A roller table's leg is set for height by moving its post along an upright member of the foot; that member is this part. It stands on a foot plate 80 mm wide and 8 mm thick, from whose top heights are measured. The post's outer face, 80 mm wide, bears on it and is clamped by two M10 bolts on the centre line. At the normal setting these are 99 and 127 mm up. They must be free to move 70 mm up and 40 mm down, and be stopped there. At full height the post's lower end is 142 mm up, and a side push of 250 N, square to the sliding face, acts at the floor. It lives in coolant, is readjusted now and then, and is needed 900 times a year.

The part is a flat S235 plate, 70 mm wide, 212 mm high and 8 mm thick, with one upright slot. The slot is 11 mm wide and runs from 54 to 202 mm up. Those ends meet the lower bolt's shank at 40 mm down and the upper one's at 70 mm up, so the slot is guide and stop at once. Above it 10 mm of metal closes the plate.

The worst section is beside the slot at full height. Taken up to the lower bolt, 250 N × 177 mm from the floor is 44 Nm on 59 × 8²/6 = 629 mm³, or 70 MPa.

A width of 70 mm leaves 5 mm on each side of the foot plate for the weld fillet. The plate is laser-cut and tumbled, since a burr would score the post, and zinc plated with the foot against the coolant.

The part in FreeCAD (millimetres):

```python
"""Foot slider, lying flat: y is the height above the foot plate's top. CLAMP_Z, midway between the bolts, counts from the floor."""

import FreeCAD as App
import Part
from FreeCAD import Vector

PLATE = 8
M10 = 10
M10_CLEAR = 11
PLATE_R = 4
SLIDER_W, SLIDER_H = 70, 212
LOWER, RAISE = 40, 70  # height travel each way
CLAMP_Z = 121
CLAMP_PITCH = 28

slider = Part.makeBox(SLIDER_W, SLIDER_H, PLATE, Vector(-SLIDER_W / 2, 0, 0))
top_corners = [
    e for e in slider.Edges
    if abs(e.CenterOfMass.y - SLIDER_H) < 1e-6 and abs(e.CenterOfMass.z - PLATE / 2) < 1e-6
]
slider = slider.makeFillet(PLATE_R / 2, top_corners)

slot_y = CLAMP_Z - PLATE + (RAISE - LOWER) / 2
slot_length = CLAMP_PITCH + RAISE + LOWER + M10
r = M10_CLEAR / 2
y0 = slot_y - slot_length / 2 + r
y1 = slot_y + slot_length / 2 - r
slot = Part.Wire([
    Part.LineSegment(Vector(r, y0, 0), Vector(r, y1, 0)).toShape(),
    Part.Arc(Vector(r, y1, 0), Vector(0, y1 + r, 0), Vector(-r, y1, 0)).toShape(),
    Part.LineSegment(Vector(-r, y1, 0), Vector(-r, y0, 0)).toShape(),
    Part.Arc(Vector(-r, y0, 0), Vector(0, y0 - r, 0), Vector(r, y0, 0)).toShape(),
])
slider = slider.cut(Part.Face(slot).extrude(Vector(0, 0, PLATE)))

result = slider
Part.show(result)
```
